Drawer body for 0.27 kg of water and at least 250 ml of dust, pulled out rearward by hand. Datum: floor under the robot's centre, x right, y forward, z up.

- Bay: floor z 12; sides x ±88 there, opening 0.6° upward; front wall y -68; robot's rear radius 164. Lids close at z 71.5, under a deck at z 74.
- Dust enters round (x -6, z 32), through an 81 x 37 mm foam frame, 2.7 mm thick when squeezed.
- Air leaves to a duct 29.8 mm wide at x -56, z 57 to 69.
- Water valve: 8 mm hole at x 77, z 19.
- Filter frame: 151.6 x 54.1 mm, centred (-10, -98.3), underside z 54; a key at its right end hangs 5 mm lower. It must not fit turned round.
- Dust lid: 2.5 mm pins at y -65.6, z 70.5; ears x -81.3 to -75.8, 56.7 to 62.2. At both hinges the bay's front wall is cut away above z 66.5.
- Latch: 28.8 mm wide, front y -148.6, base z 57.3, drops 2.8; 6 mm spring from z 44 at y -155.5.

50,000 yearly.

Dust and water share one ABS moulding, with both chambers open at the top so the core simply lifts out. The sides lean 0.6 degrees, parallel to the bay, and keep a 0.6 mm gap at every height.

The dust chamber lies in front, next to its inlet. Under the filter it measures about 150 x 52.5 x 40 mm, or 310 ml. A narrow ledge at z 54 carries the filter frame, and a rib at the left end stands in the way of the key if the frame is turned round.

The tank takes what is left: the curved rear and a strip along the right side, which brings water to the valve. That is 4,930 mm² by 57.5 mm, less draft and a sloping rear floor, so about 0.27 kg when brim-full. There is no reserve.

The latch stands in a dry well that the tank goes round, with a 4 mm post for its spring. Below the well the floor is hollowed from underneath, to avoid a thick lump. Slides form the front ports, the hinge bores and the curved back.

The part in CadQuery (millimetres):

```python
"""Bin. Dust chamber in front, water tank behind it and along its right side."""

import math
import cadquery as cq

WALL = 2
DRAFT, DEEP_DRAFT = 1, 0.6
COVE = 1
BODY_R = 164
FLOOR = 12
SEAM = 24
TOP = 80
FLAT_R = 149  # where the underside starts to rise
MOUTH_X = (-38, 26)
MOUTH_Z = (22, 42)
THROAT_RIM = 6.2
FAN = (-56, 92)
DUCT_Z = 55.5
DUCT_TOP = 69
BIN_GASKET_GAP = 2.7
BAY_X = 88
BAY_Y = -68
BIN_Y = -69
BIN_TOP = 71.5
DUST_X, DUST_Y, DUST_R = (-86.2, 66.2), (-125.7, -70.8), 4  # mouth of the dust chamber
FILTER_Z = 54
FILTER_KEY = 4.2
LID_HINGE = (-65.6, 70.5)
KNUCKLE_R = 3
LID_PIN = (2.5, 10)
LID_LUGS = ((-86, -81.5), (66.9, 62.4))
LATCH_Y = -148.6
LATCH_Z = 57.3
LATCH_FLOOR = 44
LATCH_TRAVEL = 2.8
LATCH_SPRING_Y = -155.5
WATER_X = 77
WATER_Z = (19, 28)


def lean(height, draft=DRAFT):
    return height * math.tan(math.radians(draft))


def rect(x0, x1, y0, y1, r=0):
    sketch = cq.Sketch().push([((x0 + x1) / 2, (y0 + y1) / 2)]).rect(abs(x1 - x0), abs(y1 - y0)).reset()
    return sketch.vertices().fillet(r).reset() if r else sketch


def pad(sketch, z0, z1, draft=DRAFT):
    """The sketch at z0, extruded to z1; its sides lean in by the draft."""
    feature = cq.Workplane("XY").placeSketch(sketch).extrude(abs(z1 - z0), taper=draft)
    return (feature if z1 > z0 else feature.mirror("XY")).translate((0, 0, z0))


def post(d, z0, z1, at=(0, 0), draft=DRAFT):
    """A round boss or core of diameter d at z0, which leans in toward z1."""
    height = abs(z1 - z0)
    return cq.Solid.makeCone(d / 2, d / 2 - lean(height, draft), height, cq.Vector(*at, z0), cq.Vector(0, 0, z1 - z0))


def turned(*profile):
    """A profile of (r, z) points, revolved about z."""
    return (
        cq.Workplane("XZ")
        .polyline(profile)
        .close()
        .revolve(360, (0, 0, 0), (0, 1, 0))
        .rotate((0, 0, 0), (0, 0, 1), -90)
    )


def domed(feature, rim, r=COVE):
    """The feature with all its corners rounded but those of its open end, at the height rim."""
    faces = feature.faces().vals()

    def is_corner(edge):
        middle = edge.positionAt(0.5)
        n = [face.normalAt(middle) for face in faces if any(edge.isSame(other) for other in face.Edges())]
        return n[0].getAngle(n[-1]) > math.radians(10) and abs(middle.z - rim) > 0.001

    return feature.edges().filter(is_corner).fillet(r)


def tank_outline():
    """The tank's plan: across the rear and forward along the right side, round the latch's well."""
    right, divider, side, front = BAY_X - 1.8, DUST_Y[0] - 2.1, DUST_X[1] + 2.1, BIN_Y - 1.8
    well_y = LATCH_Y + 1.9
    return (
        cq.Sketch()
        .polygon([(-right, -200), (right, -200), (right, front), (side, front),
                  (side, divider), (-right, divider), (-right, -200)])
        .circle(BODY_R - 2.7, mode="i")
        .push([(0, (well_y - 200) / 2)])
        .rect(2 * 16.6, well_y + 200, mode="s")
        .reset()
        .vertices()
        .fillet(2.2)
        .reset()
    )


def dust_outline(inset, r=DUST_R):
    return rect(DUST_X[0] + inset, DUST_X[1] - inset, DUST_Y[0] + inset, DUST_Y[1] - inset, max(r - inset, 0.5))


def well(z0, z1):
    core = pad(rect(-15, 15, -200, LATCH_Y + 0.3), z0, z1, DEEP_DRAFT)
    return domed(core.intersect(post(2 * BODY_R - 5.4, z0, z1, draft=DEEP_DRAFT)), z0)


(hy, hz), floor = LID_HINGE, FLOOR + WALL

bin_skin = turned((0, FLOOR), (FLAT_R + 3.3, FLOOR), (BODY_R, SEAM - 2), (BODY_R, SEAM),
                  (BODY_R - lean(BIN_TOP - SEAM), BIN_TOP), (0, BIN_TOP))
drawer = (
    pad(rect(-BAY_X, BAY_X, -200, BIN_Y, 2.8), BIN_TOP, FLOOR, DEEP_DRAFT)
    .faces("<Z").edges().fillet(WALL)
    .intersect(bin_skin)
)

# lugs of the lid's hinge
for x0, x1 in LID_LUGS:
    lug = (
        cq.Workplane("YZ", origin=(x0, 0, 0))
        .moveTo(hy, hz).circle(KNUCKLE_R).extrude(x1 - x0)
        .moveTo((BIN_Y - 1 + hy) / 2, (hz - KNUCKLE_R + BIN_TOP) / 2)
        .rect(hy - BIN_Y + 1, BIN_TOP - hz + KNUCKLE_R).extrude(x1 - x0)
    )
    drawer = drawer.union(lug)

# dust chamber, water tank and the latch's well
dust = pad(dust_outline(1, 3), FILTER_Z, floor, DEEP_DRAFT).faces("<Z").edges().fillet(COVE)
slope = (
    turned((0, floor), (FLAT_R + 2.6, floor), (BODY_R + 8, SEAM + 6.3), (BODY_R + 8, TOP), (0, TOP))
    .faces("<Z").edges().fillet(6)
)
tank = domed(pad(tank_outline(), BIN_TOP, FLOOR, DEEP_DRAFT).intersect(slope), BIN_TOP)
drawer = (
    drawer
    .cut(pad(dust_outline(0), BIN_TOP, FILTER_Z, DEEP_DRAFT))
    .cut(dust)
    .cut(tank)
    .cut(well(BIN_TOP, LATCH_FLOOR))
    .cut(well(FLOOR - 1, LATCH_FLOOR - WALL))
)

# the latch spring's post and the filter's key
key_y = sum(DUST_Y) / 2
key = rect(DUST_X[0] + 0.3, DUST_X[0] + FILTER_KEY + 2.5, key_y - 1, key_y + 1)
drawer = (
    drawer
    .union(post(4, LATCH_FLOOR - 1, LATCH_FLOOR + 3, (0, LATCH_SPRING_Y)))
    .union(pad(key, floor - 1, FILTER_Z - 0.2, DEEP_DRAFT))
)

# Dust inlet, air outlet and the valve's hole, through the front wall, and the seat of the throat's gasket.
reach, depth = -BIN_Y - 1, -BIN_Y + 3.6
front = cq.Workplane("XZ", origin=(0, -reach, 0))
inlet = pad(
    rect(MOUTH_X[0] + 3, MOUTH_X[1] - 3, MOUTH_Z[0] + 2.5, MOUTH_Z[1] - 2.5, 2), reach, depth
).rotate((0, 0, 0), (1, 0, 0), 90)
outlet = front.placeSketch(
    rect(FAN[0] - 14.5, FAN[0] + 14.5, DUCT_Z + 3, DUCT_TOP - 0.2, 2)
).extrude(depth - 1.2 - reach)
valve = (
    cq.Workplane("XZ", origin=(0, -reach, 0))
    .moveTo(WATER_X, WATER_Z[0]).circle(4).extrude(depth - 0.6 - reach)
)

MOUTH_MIDDLE = sum(MOUTH_Z) / 2
BAY_FACE = cq.Plane(
    origin=(0, BAY_Y + lean(MOUTH_MIDDLE - FLOOR, DEEP_DRAFT), MOUTH_MIDDLE),
    xDir=(1, 0, 0),
    normal=(0, -math.cos(math.radians(DEEP_DRAFT)), math.sin(math.radians(DEEP_DRAFT))),
)
grow = THROAT_RIM + 3
half = (MOUTH_Z[1] - MOUTH_Z[0]) / 2 + grow
gasket_seat = (
    cq.Workplane(BAY_FACE)
    .placeSketch(rect(MOUTH_X[0] - grow, MOUTH_X[1] + grow, -half, half, WALL + grow))
    .extrude(BIN_GASKET_GAP)
)

latch_window = (
    cq.Workplane("XZ", origin=(0, -159.5, 0))
    .placeSketch(rect(-11, 11, LATCH_Z - LATCH_TRAVEL, BIN_TOP + 2))
    .extrude(170 - 159.5)
)
drawer = drawer.cut(inlet).cut(outlet).cut(valve).cut(gasket_seat).cut(latch_window)

for x0, x1 in LID_LUGS:
    bore = (
        cq.Workplane("YZ", origin=(x0, 0, 0))
        .moveTo(hy, hz).circle((LID_PIN[0] + 0.3) / 2).extrude(x1 - x0)
    )
    drawer = drawer.cut(bore)

result = drawer
```
